Up to 0.4 N m has to pass, in both directions and without lost motion, from a motor's PEEK coupler to the aluminium collar that turns the tuning nut of a vacuum capacitor. Measured from the collar's top face, its 5 mm bore, chamfered 0.3 mm at the mouth, runs 5.5 mm down, and the nut's end lies 6 mm down; the coupler's underside stands 4 mm above, with a 5 mm bore 9 mm deep, and a 2.5 x 12 mm dowel at 6.5 mm above engages a slot in it. The coupler is pushed on last, after the collar is in place; all of this works in air at up to 125 °C, and 2,000 of the linking part are needed a year.

A short turned shaft links the two bores. It is 17-4PH stainless, bought already aged, so it needs no heat treatment after turning. Its 18.5 mm are 5.5 mm in the collar, 4 mm between the parts and 9 mm in the coupler.

At 5.05 mm it is 0.05 mm larger than both bores, so neither joint starts with play. The foot is knurled to bite into the aluminium. PEEK grips less firmly, so a dowel pressed through a 2.5 mm cross hole backs up that end.

The cross hole is the weakest section. It leaves about π × 5.05³/16 − 2.5 × 5.05²/6 = 14.7 mm³ against twisting, and 400 N mm/14.7 mm³ = 27 MPa, which is little for this steel.

A shoulder, 6.5 mm across and 0.8 mm thick, rests on the collar. Without it, pushing the coupler on could drive the foot down onto the nut, only 0.5 mm below.

CAD program (build123d, mm):

```python
"""Drive shaft. Its knurled foot is pressed into the collar as far as the shoulder; the coupler is pressed on until it bottoms.
z = 0 is the foot's end, 5.5 below the collar's top face. The knurl is not drawn."""

from build123d import *

TOOL_R = 0.25  # inside corners of turned pieces
BREAK = 0.3  # chamfers on both ends
COLLAR_ROOF_T = 5.5
SHAFT_D, SHAFT_BARE = 5, 4
SHAFT_GRIP, SHAFT_TIGHT, SHOULDER_D, SHOULDER_H = 9, 0.05, 6.5, 0.8
CROSS_PIN_D = 2.5
CROSS_PIN_L = 12
CROSS_PIN_Z = 2.5
SHAFT_H = COLLAR_ROOF_T + SHAFT_BARE + SHAFT_GRIP
SHAFT_PIN_Z = COLLAR_ROOF_T + SHAFT_BARE + CROSS_PIN_Z
UP = (Align.CENTER, Align.CENTER, Align.MIN)


def disc(d, z0, z1, mode=Mode.ADD):
    """Adds a round section on the axis."""
    with Locations((0, 0, z0)):
        Cylinder(d / 2, z1 - z0, align=UP, mode=mode)


def rims(piece, *places):
    """The circular edges at the given (diameter, height) places."""
    circles = piece.edges().filter_by(GeomType.CIRCLE)
    return [e for e in circles for d, z in places if abs(2 * e.radius - d) + abs(e.arc_center.Z - z) < 1e-4]


d, shoulder_zs = SHAFT_D + SHAFT_TIGHT, (COLLAR_ROOF_T, COLLAR_ROOF_T + SHOULDER_H)
with BuildPart() as shaft:
    disc(d, 0, SHAFT_H)
    disc(SHOULDER_D, *shoulder_zs)
    fillet(rims(shaft, *[(d, z) for z in shoulder_zs]), TOOL_R)
    chamfer(rims(shaft, (d, 0), (d, SHAFT_H)), BREAK)
    with Locations((0, 0, SHAFT_PIN_Z)):
        Cylinder(CROSS_PIN_D / 2, CROSS_PIN_L, rotation=(0, 90, 0), mode=Mode.SUBTRACT)

result = shaft.part
```
